Steel tie bolts pass through the live plates of an electrolyzer stack and must never touch them. Heights are from the top of the steel base.

- Bolt: 16 mm diameter, about 1 kg, put in from above together with its insulation.
- The live plates lie from 10 to 194 mm; before clamping they reach up to about 229 mm.
- Every layer has a 21 mm hole. With their scatter, a straight way of 20.3 mm stays clear.
- In the base the hole is 21 mm wide for the first 30 mm, then 17.5 mm. A slack bolt should hang there by its insulation.
- In use the bolt is set about 6 mm higher than that, at most 12.
- The steel plate on top has 21 mm holes up to 275 mm; nothing may stand out of them.
- 78 V, damp, 80 °C.
- 2,200 a year.

Between a 16 mm bolt and a clear way of 20.3 mm there is about 2 mm a side. A wound glass-fibre tube, 20 mm outside with a 1.8 mm wall, uses it well. It insulates and stays stiff when hot and damp, and its 16.4 mm bore leaves 0.2 mm all round for the adhesive that bonds it to the bolt.

The tube is sawn to 280 mm. Resting on the shoulder in the base it covers from −30 to 250 mm, so it reaches past the live plates even while the pile is slack. Set 12 mm higher it ends at 262 mm, still inside the top plate.

The lower end is turned to a cone, from 20 down to 18 mm over 6 mm, to find its way through well over a hundred thin layers. That leaves only a narrow ring on the shoulder, which is enough for a bolt of 1 kg.

The model, in FreeCAD:

```python
"""Bolt sleeve. Bonded on its tie bolt, it keeps the steel off the live plates. The slack bolt stands by it on a shoulder in the base;
its top ends free in the steel plate on top, however high the cells come out.
Here z = 0 is the sleeve's lower end, which lies 30 below the top of the base while the bolt is slack."""

import FreeCAD as App
import Part
from FreeCAD import Vector

SLEEVE_D, SLEEVE_WALL, SLEEVE_L = 20, 1.8, 280
SLEEVE_NOSE_D, SLEEVE_NOSE_L = 18, 6  # leads it through the layers

nose = Part.makeCone(SLEEVE_NOSE_D / 2, SLEEVE_D / 2, SLEEVE_NOSE_L)
body = Part.makeCylinder(SLEEVE_D / 2, SLEEVE_L - SLEEVE_NOSE_L, Vector(0, 0, SLEEVE_NOSE_L))
bore = Part.makeCylinder(SLEEVE_D / 2 - SLEEVE_WALL, SLEEVE_L + 2, Vector(0, 0, -1))
sleeve = nose.fuse(body).cut(bore).removeSplitter()

result = sleeve
Part.show(result)
```
